This is the loose floor of the weighing chamber. It catches spills, lifts out by hand without tools and takes water and 70% ethanol. Datum: the pan's axis, z = 0 on the deck it lies on.

- Edges: front lip at y = -79.5, rear wall at y = 76, door rails at x = ±96.2.
- A collar round the axis, 22.3 mm across at its foot and 4 mm high, keeps liquid out of the cell and must stand clear above the plate.
- The pan's underside is at z = 9.4 and sinks 1.5 mm under a palm. At x = 0, from y = 25 to 65, the space below it is free.
- Four 3 mm bumpers then land on the plate at (±65.1, ±65.1), with up to 50 N in all.
- An earthing leaf touches it from below at (60, 52).

It leaves through a side opening 147.8 mm wide, tipped if need be. Inside bends: one sheet thickness or more. Yearly need: 3,000.

Spills, ethanol and an earth contact point to bare stainless 316, polished and passivated. The deck supports nearly all of the plate, so 0.8 mm is enough: even 50 N on one 3 mm bumper is only 50 / 7.1 = 7 MPa.

It measures 191 x 154.2 mm, with 0.5 to 0.8 mm of play at the edges, and is tipped to pass the side opening. The 22.8 mm hole fits closely round the collar and locates the plate, and the collar stands 3.2 mm above it.

A flat sheet lying on a deck gives fingers no hold. A tongue 20 mm wide is therefore bent up behind the collar, and the top of its flat end is 7 mm above the deck. That leaves 0.9 mm to the pan when a palm presses it down. The bends have 0.8 mm inside radii.

The tongue leaves a notch 22 mm wide, open to the rear edge, where the deck is bare and must be wiped in place.

The model, in FreeCAD:

```python
"""Shield plate."""

from math import radians, tan

import FreeCAD as App
import Part
from FreeCAD import Vector

LIP_REAR = -79.5
COLLAR_D = 18
PLATE_W = 191
PLATE_T = 0.8
WALL_Y = 76


def block(x0, x1, y0, y1, z0, z1):
    return Part.makeBox(x1 - x0, y1 - y0, z1 - z0, Vector(x0, y0, z0))


def round_edges(shape, middles, r):
    """Fillet the edges that have their middles at these points."""
    edges = [e for e in shape.Edges if any(e.CenterOfMass.distanceToPoint(p) < 1e-4 for p in middles)]
    return shape.makeFillet(r, edges)


PLATE_REAR, PLATE_TAB_W, PLATE_TAB_H, PLATE_TAB_Y, PLATE_HOOK = WALL_Y - 0.8, 20, 7, 52, 8  # a hook under the pan to lift it by

x, y, top = PLATE_TAB_W / 2, PLATE_TAB_Y - PLATE_TAB_H + PLATE_T, PLATE_TAB_H

plate = block(-PLATE_W / 2, PLATE_W / 2, LIP_REAR + 0.5, PLATE_REAR, 0, PLATE_T)
plate = plate.makeFillet(2, [e for e in plate.Edges if abs(e.Length - PLATE_T) < 1e-6])
plate = plate.cut(block(-x - 1, x + 1, y - 2, PLATE_REAR, 0, PLATE_T))

# Sheet tab with two 45 degree bends
miter = PLATE_T / 2 * tan(radians(22.5))
inside = [(y - miter, PLATE_T), (PLATE_TAB_Y + miter, top - PLATE_T)]
outside = [(y + miter, 0), (PLATE_TAB_Y - miter, top)]
end = PLATE_TAB_Y + PLATE_HOOK
section = [
    (y - 4, 0), outside[0], inside[1], (end, top - PLATE_T),
    (end, top), outside[1], inside[0], (y - 4, PLATE_T),
]
points = [Vector(-x, py, pz) for py, pz in section]
tab = Part.Face(Part.makePolygon(points + points[:1])).extrude(Vector(PLATE_TAB_W, 0, 0))
tab = round_edges(tab, [Vector(0, py, pz) for py, pz in inside], PLATE_T)
tab = round_edges(tab, [Vector(0, py, pz) for py, pz in outside], 2 * PLATE_T)

plate = plate.fuse(tab).removeSplitter()
plate = plate.cut(Part.makeCylinder((COLLAR_D + 4.8) / 2, PLATE_T))

result = plate
Part.show(result)
```
